- Closes the belt room on the outside of a robot's upper arm; fingers and dust stay out.
- Datum: the room's milled floor, with the shoulder axis at (0, 0) and the elbow axis at (0, 230).
- The floor lies in a recess 7 mm deep. Its outline joins arcs of radius 51.4 about (0, 0), 42.4 about (0, 230), 26.4 about (−44, 166) and 40.4 about (−26, 90), and a hollow one of 34.6 about (54, 160).
- Inside, a pulley on each axis, 45 mm across, turns with its screw heads up to 23.5 high at the shoulder and 27.5 at the elbow.
- Four posts with M3 threads, 28 high, stand at (−47, 177), (−45, 49), (−25, 179) and (30, 48).
- Taken off to tension the belts. Knocks from people passing, up to 60 °C.
- 1,500 a year.

A large, light shell with a curved outline, needed 1,500 times a year, is a job for injection moulding. ABS takes knocks and 60 °C.

The wall is 2.4 mm. The outer face lies 33 mm above the floor, so its inside clears the tallest screw heads by 3.1 mm. The rim follows the recess 0.4 mm inside its outline and ends 0.2 mm above the floor. The screws therefore pull the cover onto the posts and not onto its edge, while the recess hides the gap.

Each screw has a boss from the face down to its post, 5 mm in all, with the head sunk 2.2 mm. The plastic under the heads is clamped straight on steel. The outer edge is rounded by 6 mm and the inner by 3.6 mm, so the wall stays even round the corner. The sides have 1.2° of draft. Nothing undercuts, so the mould simply opens.

CAD program (build123d, mm):

```python
"""Belt cover. The brief's coordinates are x and z here; the room's floor lies at y = 55, and the cover rises from it toward +y."""

import math
from functools import cache
from build123d import *

UPPER_ARM = 230
DRAFT = 1.2  # degrees, castings and mouldings
SKIN = 2.4  # wall of the moulded covers
STANDOFF = 28  # under the arm covers
WAYS = {"+X": (1, 0, 0), "-X": (-1, 0, 0), "+Y": (0, 1, 0), "-Y": (0, -1, 0), "+Z": (0, 0, 1), "-Z": (0, 0, -1)}


def polar(r, degrees, centre=(0, 0)):
    return centre[0] + r * math.cos(math.radians(degrees)), centre[1] + r * math.sin(math.radians(degrees))


J3_AT = (0, UPPER_ARM)
CHEEK_FLOOR = 55
BELT_COVER = [(0, 0, 51), (54, 160, -35), (*J3_AT, 42), (-44, 166, 26), (-26, 90, 40)]
BELT_COVER_SCREWS = [(-47, 177), (-45, 49), (-25, 179), (30, 48)]
SEAT = 5  # from a cover's face to the underside of its screw bosses


def point(way, level, spot):
    """A point on the face across `way` at `level`; spot gives its other two coordinates in the order x, y, z."""
    p = list(spot[:2])
    p.insert("XYZ".index(way[-1]), level)
    return tuple(p)


def facing(way, level=0, spot=(0, 0)):
    return Plane(point(way, level, spot), x_dir=(0, 1, 0) if "X" in way else (1, 0, 0), z_dir=WAYS[way])


def outline(circles, inset=0.0, way="+Z"):
    """The sketch of an outline, for a plane that faces `way`."""
    if way in ("+Y", "-Z", "-X"):
        circles = [(u, -v, r) for u, v, r in reversed(circles)]
    circles = [(Vector(u, v), r - inset) for u, v, r in circles]
    with BuildSketch(mode=Mode.PRIVATE) as sketch:
        if len(circles) == 1:
            with Locations(circles[0][0]):
                Circle(circles[0][1])
        else:
            pairs = list(zip(circles, circles[1:] + circles[:1]))
            normals = [math.degrees(math.atan2((b - a).Y, (b - a).X) - math.acos((ra - rb) / (b - a).length)) for (a, ra), (b, rb) in pairs]
            with BuildLine():
                for k, ((a, ra), (b, rb)) in enumerate(pairs):
                    first, last = normals[k - 1], normals[k]
                    sweep_angle = (last - first) % 360 if ra > 0 else -((first - last) % 360)
                    ThreePointArc(*(a + polar(ra, first + sweep_angle * t) for t in (0, 0.5, 1)))
                    Line(a + polar(ra, last), b + polar(rb, last))
            make_face()
    face = sketch.face()
    return face if face.normal_at().Z > 0 else -face


def pad(circles, start, end, axis="Y", inset=0.0, taper=DRAFT, edge=0.0, mode=Mode.ADD):
    """Extrudes an outline along an axis from start to end (or to two ends), narrowing by the draft; edge rounds the end."""
    halves = []
    for stop in end if isinstance(end, tuple) else (end,):
        way = ("+" if stop > start else "-") + axis
        with BuildPart(mode=Mode.PRIVATE) as half:
            extrude(outline(circles, inset, way), abs(stop - start))
            if taper:
                draft([f for f in half.faces() if abs(f.normal_at().Z) < 0.5], Plane.XY, taper)
            if edge:
                fillet(half.faces().sort_by(Axis.Z)[-1].edges(), edge)
        halves.append(half.solid().moved(facing(way, start).location))
    add(halves[0].fuse(*halves[1:]) if halves[1:] else halves[0], mode=mode)


def pocket(circles, start, end, axis="Y", **more):
    pad(circles, start, end, axis, mode=Mode.SUBTRACT, **more)


def bosses(spots, d, start, end, axis="Y", **more):
    for u, v in spots:
        pad([(u, v, d / 2)], start, end, axis, **more)


def screw_seats(spots, face, under, sink=2.2):
    """Counterbored bosses in a cover, from its face down to what it is screwed to."""
    s = math.copysign(1, face - under)
    bosses(spots, 10, face - s, face - s * (sink + 2), taper=3)
    bosses(spots, 7.4, face - s * (sink + 1), under, taper=1)
    bosses(spots, 7, face, face - s * sink, taper=3, mode=Mode.SUBTRACT)


BELT_COVER_IN, BELT_COVER_OUT = CHEEK_FLOOR + 0.2, CHEEK_FLOOR + STANDOFF + SEAT


@cache
def belt_cover_shell():
    with BuildPart() as cover:
        pad(BELT_COVER, BELT_COVER_IN, BELT_COVER_OUT, edge=6)
        pocket(BELT_COVER, BELT_COVER_IN, BELT_COVER_OUT - SKIN, inset=SKIN, edge=3.6)
        screw_seats(BELT_COVER_SCREWS, BELT_COVER_OUT, BELT_COVER_OUT - SEAT)
    return cover.part


with BuildPart() as cover:
    add(belt_cover_shell())
    bosses(BELT_COVER_SCREWS, 3.6, BELT_COVER_OUT, BELT_COVER_OUT - SEAT, mode=Mode.SUBTRACT)

result = cover.part
```
